Inside a robot's foot, a hollow gear turns on a ball bearing whose outer ring is pressed into a fixed bore. Should that ring creep downward, something must stop it. Heights are from the floor of the bore.

- Bore: 72 mm across, upright; its floor is a milled iron face. The bore is in the reducer's carrier and the floor is in the foot: the carrier is lowered onto the floor with the bearing already in it. Above the bearing the bore narrows to 68 mm, so the spacer can only enter from below.
- Floor: open in the middle up to 63 mm across, where a shaft seal sits.
- Bearing 55 × 72 × 9: its lower face is at 14 mm. The outer ring begins at 64 mm across; the inner ring inside it spins and must not be touched.
- Load: the weight of gear and reducer input, under 50 N. The gear has straight teeth and gives no thrust.
- The space is filled with grease.
- 1,500 a year.

A plain ring between floor and outer ring does the job. It is turned and parted off from C45 bar. It lies in grease, so it needs no plating.

The height is 13.8 mm in a space of 14. The press fit keeps its own position, and the spacer never forces the bearing upward; if the ring creeps, it stops after 0.2 mm.

Outside, 71.8 mm slides into the 72 mm bore by hand and still centres itself. It goes in from below, after the bearing, and stiff grease holds its 56 g there while the carrier is lowered. Left loose on the floor, it could stand off centre and catch the edge of the bore. The 67 mm bore stays 1.5 mm clear of the spinning inner ring all round, and clear of the seal's opening in the floor. That leaves a wall of 2.4 mm. With chamfers of 0.5 mm on all edges, each end face is 1.4 mm wide, or about 300 mm², so 50 N is nothing to it.

Both ends are alike, so it can't be fitted upside down.

CAD program (FreeCAD, mm):

```python
"""Bearing spacer."""

import FreeCAD as App
import Part
from FreeCAD import Vector

LEAD_IN = 0.5  # chamfer of seats, spigots and shaft ends

BASE_TOP = 201
CARRIER_SEAT = BASE_TOP - 5
BEARING_6811 = (55, 72, 9)
CENTRE_GEAR_AT = CARRIER_SEAT + 14
SPACER_HIGH = CENTRE_GEAR_AT - CARRIER_SEAT - 0.2

# under the outer ring of the centre gear's lower bearing
outside = Part.makeCylinder((BEARING_6811[1] - 0.2) / 2, SPACER_HIGH)
inside = Part.makeCylinder(67 / 2, SPACER_HIGH + 2, Vector(0, 0, -1))
part = outside.cut(inside)

rims = [e for e in part.Edges if isinstance(e.Curve, Part.Circle)]
result = part.makeChamfer(LEAD_IN, rims)
Part.show(result)
```
